- Cross member in a vacuum oven's door, one above and one below the window. Together they carry a floating glass pane of 12.8 kg.
- Datum: door's middle; depth from the cabinet's front towards the user, in mm.
- Ends meet the door pan's side walls, 726.5 apart.
- Two pane posts with 8 mm spigots stand at x ±256. Their springs, 16 diameter, bear on the rail at depth 54 with 230 / 4 = 57.5 N each.
- On each post a spool of 33 diameter can move out to depth 39.5, and the glass to depth 35.
- A 440 wide glazing frame lies against the side that faces the window, 20 from the posts' line.
- The door's skin is at depth 58.5.
- Worst load: a forced handle pulls with an estimated 1.5 kN, 679 from the hinge. The posts on that side are 605 from it: 1500 x 679 / 605 / 2 = 840 N on each, if they share evenly.
- Needed: 1200 a year.

The load decides the steel here, and the moving spools decide the section.

The rail is a channel of 2 mm sheet, 40 mm high and 18 mm deep, laser-cut and folded. Inside it is 36 mm high, so the 33 mm spools can dip between its legs. The legs end at depth 38, 3 mm short of the glass at its furthest.

The weakest section is at a post's hole, where the modulus is about 312 mm³. Taken as simply supported, a forced handle gives 840 x 107 x 619 / 726.5 = 77 N m, or about 245 MPa. Ordinary S235 would just yield, so the rail is S355. The springs alone cause only some 20 MPa.

Two 8.3 mm holes locate the posts' spigots for welding. The length of 726.5 mm fits between the pan's walls, and the leg towards the window gives the glazing frame its weld face. The rail is coated with the door.

CAD program (build123d, mm):

```python
"""Door rail. Origin: midway between the posts, on the web's inner face, which is at depth 54; y points to the cabinet, z up."""

from build123d import *

T = 1.5
STOUT = 2
DOOR_W = 734
TRAY_GAP = 0.75  # on each side between pan and skin, for two coats and the folds' tolerance
PAN_X = DOOR_W / 2 - T - TRAY_GAP
DOOR_RAIL = 40
DOOR_RAIL_LEG = 16
POST_AT = 256
POST_D = 8
X, Y, Z = (1, 0, 0), (0, 1, 0), (0, 0, 1)
CUT = Mode.SUBTRACT


def across(axis, level):
    """The sketch plane square to an axis. Its coordinates are y, z across X; x, z across Y; x, y across Z."""
    return {X: Plane.YZ.offset(level), Y: Plane.XZ.offset(-level), Z: Plane.XY.offset(level)}[axis]


def rounds(d, start, end, places=((0, 0),), axis=Z, mode=Mode.ADD):
    with BuildSketch(across(axis, start)) as circles:
        with Locations(*places):
            Circle(d / 2)
    extrude(circles.sketch, end - start, dir=axis, mode=mode)


def holes(d, start, end, places=((0, 0),), axis=Z):
    rounds(d, start, end, places, axis, CUT)


def folded(points, start, end, axis, t=T, r=None):
    """Sheet folded along an axis. The points follow one face; the metal lies to their left."""
    r, face = r or t, [Vector(p) for p in points]
    ways = [(b - a).normalized() for a, b in zip(face, face[1:])]
    lefts = [Vector(-w.Y, w.X) for w in ways]
    other = [p + (a + b) * (t / (1 + a.dot(b))) for p, a, b in zip(face, [lefts[0], *lefts], [*lefts, lefts[-1]])]
    with BuildSketch(across(axis, start)) as section:
        Polygon(*face, *other[::-1], align=None)
        for k in range(1, len(face) - 1):
            radii = (r + t, r) if ways[k - 1].cross(ways[k]).Z > 0 else (r, r + t)
            for corner, radius in zip((face[k], other[k]), radii):
                fillet(section.vertices().sort_by_distance(corner)[0], radius)
    extrude(section.sketch, end - start, dir=axis)


def pair(span, level=0):
    return [(-span / 2, level), (span / 2, level)]


half = DOOR_RAIL / 2
with BuildPart() as rail:
    folded([(DOOR_RAIL_LEG, half), (-STOUT, half), (-STOUT, -half), (DOOR_RAIL_LEG, -half)], T - PAN_X, PAN_X - T, X, STOUT)
    holes(POST_D + 0.3, -STOUT, 0, pair(2 * POST_AT), Y)

result = rail.part
```
